A heavy die spring in the foot of a powered ankle helps at push-off. A roller on the shank presses it through a plunger, which is yours to design.

Datum: the roller's contact point with the foot at neutral, measured downward. The roller is 19 mm across with an 11 mm wide tread, and wanders up to 1.7 mm off the spring's axis. The spring is made for a 32 mm hole and a 16 mm rod, and is 51 mm long when free. It stands on a seat 53.2 mm down and must be preloaded by 1.8 mm. Its rate is 272 N/mm.

Inside it, a fixed guide has a 10 mm dry bush from 19.4 to 31.4 mm down. A lip under the bush, 10.4 mm in bore, has its lower face 41.3 mm down, and the plunger must be held back there at neutral. Below the lip the guide's bore is 12.5 mm, as far as a metal floor 57.2 mm down. A rubber ring on the guide has its top at 15.4 mm and should be met after 7.9 mm of stroke. Metal stops the stroke at 8.3 mm, on that floor.

That makes 2.7 kN at the metal stop, and 2.6 kN at the end of every long step. 200 a year, in damp air.

The roller sets the material. At the end of a long step it presses with 2.6 kN on a line 11 mm long, about 960 MPa of contact pressure, which only hardened steel takes for millions of steps. So the plunger is turned from 420 stainless and hardened.

Its head is 30 mm across, to bear on nearly all of the spring's end, and 4 mm thick: 53.2 − 4 leaves the spring 49.2 mm, which is the 1.8 mm of preload. A 15.8 mm spigot under the head centres the spring and ends 7.5 mm down, so it meets the rubber after exactly 7.9 mm.

The rod is 9.96 mm thick for running play in the bush. It ends 41.3 mm down, level with the guide's lip. An M6 thread in its end takes a screw and washer, which catch under the lip and hold the spring preloaded when the roller lifts off. The washer is 1.6 mm thick and the screw's cap head 6 mm high, so they reach 48.9 mm down, and the head lands on the floor after 8.3 mm. The steps from rod to spigot and from spigot to head have 0.6 mm radii, since the off-centre roller bends them.

The model, in CadQuery:

```python
"""Spring cap. The plunger. A screw and washer in its rod keep it in the guide, so the spring leaves the foot alone from neutral down.
Z points up along the spring's axis, from the level of the ankle's axis; the roller's contact point at neutral is at z = -13.5."""

import cadquery as cq

nose = (-29, -4)
running_play = 0.04
roller = (19, 12)
plunger_head = (30, 4)
spigot = (15.8, 3.5)
rod_d = 10
rod_thread = (6, 12)
spring_size, spring_preload = (32, 16, 51), 1.8  # ISO 10243: hole, rod, free length; the shortest spring of that standard is preloaded too
full_stroke = 8.3
guide_flange = 4
keeper_washer = (6.4, 12, 1.6)
plunger_top = nose[1] - roller[0] / 2
spring_seat = plunger_top - plunger_head[1] - spring_size[2] + spring_preload
guide_floor = spring_seat - guide_flange
rod_end = guide_floor + full_stroke + rod_thread[0] + keeper_washer[2]
pitches = {2: 0.4, 2.5: 0.45, 3: 0.5, 4: 0.7, 5: 0.8, 6: 1, 8: 1.25}
drill_point = 0.3  # of a drill's diameter, at 118 degrees
lead_in = 0.3
root_r = 0.6  # at the shoulders of hardened shafts


def tapped(d, thread):
    """A blind metric thread, up from z = 0, with three pitches of the tap drill beyond it."""
    core, depth = d - pitches[d], thread + 3 * pitches[d]
    return (
        cq.Workplane("XZ")
        .polyline([(0, 0), (d / 2, 0), (d / 2, thread), (core / 2, thread), (core / 2, depth), (0, depth + drill_point * core)])
        .close()
        .revolve(360, (0, 0, 0), (0, 1, 0))
    )


rod_r, spigot_r, head_r = (rod_d - running_play) / 2, spigot[0] / 2, plunger_head[0] / 2
under = plunger_top - plunger_head[1]
shoulder = under - spigot[1]

# From the rod's end to the face that the roller runs on, at rest.
plunger = (
    cq.Workplane("XZ")
    .moveTo(0, rod_end)
    .lineTo(rod_r - lead_in, rod_end)
    .lineTo(rod_r, rod_end + lead_in)
    .lineTo(rod_r, shoulder - root_r)
    .tangentArcPoint((rod_r + root_r, shoulder), relative=False)
    .lineTo(spigot_r, shoulder)
    .lineTo(spigot_r, under - root_r)
    .tangentArcPoint((spigot_r + root_r, under), relative=False)
    .lineTo(head_r, under)
    .lineTo(head_r, plunger_top - 0.5)
    .lineTo(head_r - 0.5, plunger_top)
    .lineTo(0, plunger_top)
    .close()
    .revolve(360, (0, 0, 0), (0, 1, 0))
    .cut(tapped(*rod_thread).translate((0, 0, rod_end)))
)

result = plunger
```
